Job: hinge a sheet-metal flap on a rod, with friction that can be set and then stays. A spotlight has four flaps with two of these each, so 16,000 a year.

Seen along the rod, with its axis as origin and y out along the flap:
- Rod: steel, 5.12 mm across over its powder coat.
- Flap: aluminium, 1.21 mm thick, outer face at z 2.56, starting at y 5.
- In the flap at y 12: an M4 nut, 7.9 mm across, that stands out on the inner side to z −0.65. An M4 screw comes from that side, and a lock nut goes on the outside.

Each hinge should slip at about 0.44 N m, which is 5 N at the flap's tip for the pair. Rod and coat vary by a few hundredths, forming by more, and the setting must forgive that. Warm, dry air.

Friction that forgives scatter needs a spring, so the clip is a strip of C45 steel, 0.8 mm thick and 16 mm wide, hardened to 42 HRC and blackened. At 1.2 mm it would be 3.4 times as stiff, and small forming errors would change the grip much more.

The strip wraps halfway round the rod, formed to the coated 5.12 mm so that there is no play. The short leg, 17.5 mm, lies flat on the flap's outer face, where the lock nut clamps it. The long leg runs 24.5 mm out under the flap and turns up to rest on its inner face.

Between them the screw pulls the long leg in and tightens the loop on the rod. The leg starts 1.9 mm from the flap's nut, which is the setting travel. For 0.44 N m with friction of about 0.25, the loop must press each side of the rod with some 340 N; this is to be tested.

A progressive die pierces the 4.5 mm holes and cuts the strip, which is then formed and hardened.

CAD program (CadQuery, mm):

```python
"""Clip. The screw runs in the leaf's clinch nut and draws the long leg tight on the rod; its lock nut clamps the short leg flat on the leaf."""

import cadquery as cq

CLEAR = {3: 3.4, 4: 4.5, 6: 6.6}
ROD_D = 5
LEAF_T = 1.21
CLIP_W = 16
CLIP_L = 24.5
CLIP_BACK = 17.5
CLIP_T = 0.8
CLIP_SCREW = 12
CLIP_LIP_BEND = 2.25
POWDER_T = 0.06
CLIP_R = ROD_D / 2 + POWDER_T

r, t = CLIP_R, CLIP_T
clip = (
    cq.Workplane("YZ")
    # short leg
    .moveTo(0, r + t)
    .lineTo(CLIP_BACK, r + t)
    .lineTo(CLIP_BACK, r)
    .lineTo(0, r)
    # inside of the rod grip, long leg and lip
    .threePointArc((-r, 0), (0, -r))
    .lineTo(CLIP_L - t - CLIP_LIP_BEND, -r)
    .tangentArcPoint((CLIP_L - t, -r + CLIP_LIP_BEND), relative=False)
    .lineTo(CLIP_L - t, r - LEAF_T)
    # back along the outside
    .lineTo(CLIP_L, r - LEAF_T)
    .lineTo(CLIP_L, -r + CLIP_LIP_BEND)
    .tangentArcPoint((CLIP_L - t - CLIP_LIP_BEND, -r - t), relative=False)
    .lineTo(0, -r - t)
    .threePointArc((-r - t, 0), (0, r + t))
    .close()
    .extrude(CLIP_W / 2, both=True)
)

screw_hole = (
    cq.Workplane("XY")
    .center(0, CLIP_SCREW)
    .circle(CLEAR[4] / 2)
    .extrude(2 * ROD_D, both=True)
)

result = clip.cut(screw_hole)
```
